Inside a sprayer's nozzle, one small part must make the liquid spin for a mist, and let it run straight for a jet, as the user screws the tip in or out. Pressure is up to 3 bar; liquids are water, feed and mild cleaners. 500,000 a year.

Measure forward from the front face of the plastic nozzle body:
- Body: 11.4 mm across at that face. Liquid arrives on the axis through a 4.7 mm bore that ends 8 mm behind it. The core must stay in the body for good.
- Tip, screwed home: plain bore 8.2 mm from 0.8 to 4.5 mm; thread M7 × 0.75 from 4.5 to 10.5 mm; then a 6.25 mm bore and a 118° cone with its apex at 13.9 mm, pierced by a 0.9 mm orifice.
- Seal: O-ring 5.5 × 1.5 mm in the plain bore, tight for at least one turn out.

Upstream, a strainer stops anything over 0.8 mm.

Fine thread, small holes and constant wetting point to free-cutting brass, C360, turned from bar; the side holes are drilled in one jig.

A 7 mm shank, 8 mm long, is there for the body to be moulded round. The plastic does not bond to brass: on a smooth shank, turning the tip could work the core loose, and the pressure could then push it out. So the shank has a diamond knurl cut into it, 0.8 mm in pitch and 0.3 mm deep, from 1.5 to 6.5 mm behind the body's front face. In front of it, an 8 mm collar backs the O-ring in a 5.8 mm groove, which gives 20% squeeze. The ring stays in the tip's plain bore for two turns out.

Liquid comes up a 2.5 mm bore and leaves through a 1.5 mm cross hole just past the thread. It then runs along a 4.8 mm pin, inside the tip. The pin's nose has the same 118° cone as the tip. Screwed home, the cones meet, and the only way on is through two 0.9 mm holes into a 2.5 mm chamber. They are set 0.7 mm off the axis, nearly tangent, so the liquid spins before the orifice. Backed off, it passes over the nose and leaves as a jet.

No hole is finer than the strainer lets through.

The model, in CadQuery:

```python
"""Swirl core."""

from math import radians, tan
import cadquery as cq

SHANK_D, SHANK_L, CORE_BORE = 7, 8, 2.5
KNURL_START, KNURL_END, KNURL_H = -6.5, -1.5, 0.3
KNURL_ROWS, KNURL_STUDS, STUD_W, STUD_L = 5, 24, 0.72, 1.48  # staggered rows of 24 studs put the crossed grooves 0.8 mm apart
CORE_COLLAR_D, CORE_COLLAR_L, CORE_GROOVE_D, CORE_GROOVE_L = 8, 2, 5.8, 2.2
CORE_PIN_D, CROSS_HOLE_D, CROSS_HOLE_Z = 4.8, 1.5, 9.3
SWIRL_D, SWIRL_FLOOR, SWIRL_HOLE, SWIRL_OFF, SWIRL_Z = 2.5, 11.4, 0.9, 0.7, 11.9
TIP_M = 7
CORE_THREAD_END = 8.4
TIP_GAP = 0.3
TIP_APEX = 13.6
POINT = tan(radians(31))  # cone of a 118 degree drill
CORE_APEX = TIP_GAP + TIP_APEX


def core_shank():
    """r, z of the swirl core's shank, cut to the bottom of its knurl, round which the nozzle body is moulded."""
    r, root = SHANK_D / 2, SHANK_D / 2 - KNURL_H
    return [(r - 0.4, -SHANK_L), (r, 1 - SHANK_L), (r, KNURL_START), (root, KNURL_START), (root, KNURL_END), (r, KNURL_END), (r, 0)]


groove_end, pin, swirl = CORE_COLLAR_L + CORE_GROOVE_L, CORE_PIN_D / 2, SWIRL_D / 2

# knurled shank, collar, O-ring groove, M7 x 0.75 and coned pin with the swirl chamber
core = (
    cq.Workplane("XZ")
    .polyline([
        (CORE_BORE / 2, -SHANK_L), *core_shank(), (CORE_COLLAR_D / 2, 0), (CORE_COLLAR_D / 2, CORE_COLLAR_L),
        (CORE_GROOVE_D / 2, CORE_COLLAR_L), (CORE_GROOVE_D / 2, groove_end), (TIP_M / 2, groove_end),
        (TIP_M / 2, CORE_THREAD_END - 0.5), (TIP_M / 2 - 0.5, CORE_THREAD_END),
        (pin, CORE_THREAD_END), (pin, CORE_APEX - pin * POINT), (swirl, CORE_APEX - swirl * POINT),
        (swirl, SWIRL_FLOOR), (0, SWIRL_FLOOR - swirl * POINT),
        (0, CROSS_HOLE_Z + CORE_BORE / 2 * POINT), (CORE_BORE / 2, CROSS_HOLE_Z),
    ])
    .close()
    .revolve(360, (0, 0, 0), (0, 1, 0))
)

cross_hole = (
    cq.Workplane("XZ", origin=(0, 0, CROSS_HOLE_Z))
    .circle(CROSS_HOLE_D / 2)
    .extrude(TIP_M / 2, both=True)
)
core = core.cut(cross_hole)

# two holes that enter the chamber at a tangent
swirl_hole = (
    cq.Workplane("XZ", origin=(SWIRL_OFF, 0, SWIRL_Z))
    .circle(SWIRL_HOLE / 2)
    .extrude(CORE_PIN_D)
)
core = core.cut(swirl_hole).cut(swirl_hole.rotate((0, 0, 0), (0, 0, 1), 180))

# the studs that the diamond knurl leaves between its grooves; a quarter step keeps their points off the model's seam
stud = (
    cq.Workplane("YZ", origin=(SHANK_D / 2 - KNURL_H - 0.1, 0, 0))
    .polyline([(-STUD_W / 2, 0), (0, -STUD_L / 2), (STUD_W / 2, 0), (0, STUD_L / 2)])
    .close()
    .extrude(KNURL_H + 0.1, taper=30)
)
row_step = (KNURL_END - KNURL_START) / (KNURL_ROWS + 1)
studs = [
    stud.rotate((0, 0, 0), (0, 0, 1), 360 / KNURL_STUDS * (k + row / 2 + 0.25))
    .translate((0, 0, KNURL_START + (row + 1) * row_step))
    .val()
    for row in range(KNURL_ROWS)
    for k in range(KNURL_STUDS)
]
core = core.union(cq.Workplane("XY").newObject(studs))

result = core
```
